The underside of a box beam is open so that tools can reach in. Afterwards two of these parts narrow the opening to a slot.
- Opening: 1,278 mm long, 208 mm wide, between walls 6 mm thick. The slot left in the middle is to be 120 mm wide.
- Three threaded M6 lugs on each wall: at the middle of the length and 595 mm to either side, 94 mm from the beam's centreline. Their faces lie 6 mm above the beam's underside.
- A pleated cover, 146 mm wide, slides on the parts' upper faces, and a light cable chain lies on one.
- The underside must end flush, with no screw heads standing out.
- They come off for service.

Flush with the underside and seated on lugs 6 mm up: that fixes a flat strip of 6 mm. I laser-cut it from S235 and countersink it for three M6 screws, so nothing stands out below.

It is 1,277 mm long and 43.5 mm wide. Half a millimetre of play at each end and along the wall lets it drop in past paint and weld. Its inner edge lies 60 mm from the centreline, so two strips leave the 120 mm slot, and the pleated cover rests on each by 13 mm.

Three screws are enough. Over the 595 mm between them the strip sags by about 0.1 mm under its own weight, and the cover and chain add little.

CAD program (FreeCAD, mm):

```python
"""Slot strip. An edge of the slot, drawn from below; the bellows and the cable chain lie on it."""

import FreeCAD as App
import Part
from FreeCAD import Vector

CLEAR = {4: 4.5, 5: 5.5, 6: 6.6, 8: 9, 10: 11, 12: 13.5, 16: 17.5}  # ISO 273, medium


def row(pitch, count):
    return [pitch * (k - (count - 1) / 2) for k in range(count)]


BEAM = 220
BEAM_TIP = 1574
BEAM_T = 6
BEAM_IN = BEAM / 2 - BEAM_T
BEAM_END = BEAM_TIP - BEAM_T
SLOT_X = 290
SLOT_W = 120
STRIP_X, STRIP_PLAY, STRIP_LUG, STRIP_SCREW_XS = (SLOT_X + BEAM_END) / 2, 0.5, (20, 20, 15), row(595, 3)  # the slot's two edges unscrew
STRIP_SCREW_Y = BEAM_IN - STRIP_LUG[1] / 2


def countersink(shape, points, size, depth):
    """Seats for ISO 10642 heads."""
    radius, head = CLEAR[size] / 2, 1.12 * size
    sink = head - radius  # 90 degrees
    for point in points:
        hole = Part.makeCylinder(radius, depth - sink, point - Vector(0, 0, depth))
        seat = Part.makeCone(radius, head, sink, point - Vector(0, 0, sink))
        shape = shape.cut(hole.fuse(seat))
    return shape


half_length = BEAM_END - STRIP_X - STRIP_PLAY
strip = Part.makeBox(
    2 * half_length,
    BEAM_IN - STRIP_PLAY - SLOT_W / 2,
    BEAM_T,
    Vector(-half_length, SLOT_W / 2, 0),
)
strip = countersink(strip, [Vector(x, STRIP_SCREW_Y, BEAM_T) for x in STRIP_SCREW_XS], 6, BEAM_T)

result = strip
Part.show(result)
```
